To steer a tiny flapping aircraft, a crosswise arm tilts about a fixed rod and raises one wing's rear corner while lowering the other. Its pivot axis, running fore and aft, is the datum.

- Pivot bush: 1.17 mm seat, bonded in, with a 2.0 mm flange on the front face
- Two upright pins: 0.4 mm carbon, bonded 7.2 mm to each side
- Magnet carrier: 0.5 mm plate with a 0.85 mm square eye, slid on from the right-hand end before the pins are fitted. Its near face must stop 1.8 mm from the axis and sit square.
- Load: up to 0.02 N from each wing
- Movement: 10° each way, driven by only 0.024 mN m
- Quantity: 20 a year, indoor use

The drive torque is tiny, so the arm must be light. The upright pins need enough material round them. Phenolic laminate 0.8 mm thick, cut to an arm 0.8 mm high, gives a square bar that slides through the carrier's eye with 0.05 mm to spare. Each 0.45 mm pin hole then has 0.175 mm of wall in front and behind. A 0.5 mm plate would leave almost nothing.

A shoulder 1.4 mm high ends 1.8 mm from the axis and stops the carrier. Laser cutting leaves its inside corners sharp, so the carrier's face sits flat. A router would leave a radius there and tilt it.

The pivot hole is 1.2 mm in a 2.2 mm boss, which leaves 0.5 mm all round and backs the bush's whole flange. That hole and the pin holes are drilled in a jig. A wing load of 0.02 N at 7.2 mm bends the arm by less than 2 MPa.

The model, in OpenSCAD:

```openscad
// Rocker.

$fn = 96;

PLATE = 0.5;
PLAY = 0.05;  // running fits, glued seats and end float
BUSH_HOLE = 1.2;
BOSS_D = 2.2;
ROD_D = 0.5;
POST_REBATE = 0.3;
POST_LEFT = ROD_D / 2 - POST_REBATE;
ROCKER_T = 0.8;
ROCKER_SPAN = 17.8;
ROCKER_W = 0.8;
WING_PIN_Y = 7.2;
WING_PIN_D = 0.4;
WING_PIN_HOLE = WING_PIN_D + PLAY;
COIL_L = 1.0;
COIL_GAP = 2.2;
MAGNET_Y = POST_LEFT + COIL_L + COIL_GAP / 2;
SHOULDER_H = 1.4;

module rocker_outline() {
    circle(d = BOSS_D);
    square([ROCKER_SPAN, ROCKER_W], center = true);
    // Shoulder that stops the magnet carrier
    translate([0, -SHOULDER_H / 2])
        square([MAGNET_Y - PLATE / 2, SHOULDER_H]);
}

difference() {
    linear_extrude(ROCKER_T)
        difference() {
            rocker_outline();
            circle(d = BUSH_HOLE);
        }
    for (side = [-1, 1])
        translate([side * WING_PIN_Y, 0, ROCKER_T / 2])
            rotate([90, 0, 0])
                cylinder(d = WING_PIN_HOLE, h = 2 * ROCKER_W, center = true);
}
```
